This is the fixed magnet body of a spring-closed motor brake, bolted by its back to an aluminium shield. A 62 mm bearing must pass through it, and a liner rim of 69.1 mm, 2 mm proud of the shield, centres it. In front, across a 0.25 mm gap, lies a steel armature with a 71 mm bore. The coil, 620 turns of 0.475 mm wire, must pull it with 1,200 N. Six springs, 10 mm across, 25 mm free and 32.3 N/mm, must each push it with 186 N. Three M6 screws from the front, each in a 10 mm spacer seated 3 mm deep, hold the brake together; four M6 and a 6 mm dowel from behind hold it to the shield. Leads pass a 42 × 16 mm slot centred 67 mm below the axis. The housing leaves 154 mm. 4,000 a year.

The body carries flux, so it is mild steel, turned from hollow bar and then milled from the pole face. It is 144 mm across, 23 mm thick, with a 63 mm bore.

The coil's groove is 88 to 110 mm across and 17 mm deep, 187 mm² for 110 mm² of copper. A pull of 1,200 N needs about 2.1 mWb; the 6 mm floor under the groove passes it at 2.1 mWb / (π × 88 × 6 mm²) = 1.3 T, below saturation.

A spring gives 186 N when squeezed by 5.75 mm, to 19.25. With the 0.25 mm gap, its pocket is 19 mm deep. Pockets lie on a radius of 63.5 mm, the middle of the outer pole, with 3.25 mm of wall on both sides. The screws share that circle.

A recess in the back takes the liner's rim. A notch passes the leads and leaves 4 mm of wall to the groove.

The part in build123d (millimetres):

```python
"""Brake yoke. Origin in the back, which lies on the shield."""

import math
from build123d import *

SHRINK = 0.1  # a steel liner in heated aluminium
SLIP = 0.04
LEAD_IN = 0.5
DOWEL_D = 6
DOWEL_PLAY = 0.2
WINDOW_L, WINDOW_W, WINDOW_Y = 42, 16, -67  # the plugs of stator, brake and thermistors pass it with their leads on
GROMMET_HOLES = 5
GROMMET_PITCH = 7.5
REAR_LINER_D = 69
REAR_LINER_PROUD = 2
BRAKE_D = 144
BRAKE_R = 63.5
YOKE_T = 23
YOKE_BORE = 63
COIL_GROOVE_ID, COIL_GROOVE_OD, COIL_GROOVE_DEEP, LEAD_SLOT_W, LEAD_SLOT_DEEP = 88, 110, 17, 6, 12
SPRINGS = 6
POCKET_D = 10.5
POCKET_DEEP = 19
SPACERS = 3
SPACER_D = 10
SPACER_SEAT = 3
SPACER_AT = 90
YOKE_SCREWS, YOKE_SCREW_AT, BRAKE_DOWEL_AT = 4, 45, 30


def polar(r, angle):
    return r * math.cos(math.radians(angle)), r * math.sin(math.radians(angle))


def circle_of(r, count, start=0):
    return [polar(r, start + 360 / count * k) for k in range(count)]


def on(z, places):
    return Locations(*[(x, y, z) for x, y in places])


def half_section(*corners):
    """A section to revolve, from (diameter, z) corners."""
    with BuildSketch(Plane.XZ) as section:
        Polygon(*[(d / 2, z) for d, z in corners], align=None)
    return section.sketch


def ring_corners(bore, outside, length, edge=LEAD_IN):
    """A ring from z = 0 up, with all four edges chamfered."""
    a, b = bore + 2 * edge, outside - 2 * edge
    return [(a, 0), (b, 0), (outside, edge), (outside, length - edge), (b, length), (a, length), (bore, length - edge), (bore, edge)]


BRAKE_SCREWS, BRAKE_DOWEL = circle_of(BRAKE_R, YOKE_SCREWS, YOKE_SCREW_AT), polar(BRAKE_R, BRAKE_DOWEL_AT)
LEAD_XS = [(k - (GROMMET_HOLES - 1) / 2) * GROMMET_PITCH for k in range(GROMMET_HOLES)]  # U, V, W, thermistors, brake
YOKE_RECESS_D, YOKE_RECESS = REAR_LINER_D + SHRINK + SLIP, REAR_LINER_PROUD + 0.5
SPACER_PLACES = circle_of(BRAKE_R, SPACERS, SPACER_AT)


def lead_notch():
    """In line with the shield's window, for the leads and their plugs."""
    with BuildSketch() as notch:
        with Locations((0, WINDOW_Y - WINDOW_W / 2)):
            RectangleRounded(WINDOW_L, 2 * WINDOW_W, WINDOW_W / 2)
    return notch.sketch


with BuildPart() as yoke:
    revolve(half_section((YOKE_RECESS_D + 2 * LEAD_IN, 0), *ring_corners(YOKE_BORE, BRAKE_D, YOKE_T)[1:7], (YOKE_BORE, YOKE_RECESS), (YOKE_RECESS_D, YOKE_RECESS), (YOKE_RECESS_D, LEAD_IN)), Axis.Z)
    with BuildSketch(Plane.XY.offset(YOKE_T)):
        Circle(COIL_GROOVE_OD / 2)
        Circle(COIL_GROOVE_ID / 2, mode=Mode.SUBTRACT)
    extrude(amount=-COIL_GROOVE_DEEP, mode=Mode.SUBTRACT)
    with on(YOKE_T, circle_of(BRAKE_R, SPRINGS)):
        Hole(POCKET_D / 2, POCKET_DEEP)
    with on(YOKE_T, SPACER_PLACES):
        CounterBoreHole(6 / 2, (SPACER_D + SLIP) / 2, SPACER_SEAT)
    with on(0, BRAKE_SCREWS):
        Hole(6 / 2)
    with on(0, [BRAKE_DOWEL]):
        Hole((DOWEL_D + DOWEL_PLAY) / 2)
    extrude(lead_notch(), YOKE_T, mode=Mode.SUBTRACT)
    with Locations((LEAD_XS[-1], -COIL_GROOVE_ID / 2 - LEAD_SLOT_W / 2, YOKE_T)):  # the coil's leads leave by this slot, which the potting fills
        Box(LEAD_SLOT_W, WINDOW_W, LEAD_SLOT_DEEP, align=(Align.CENTER, Align.MAX, Align.MAX), mode=Mode.SUBTRACT)

result = yoke.part
```
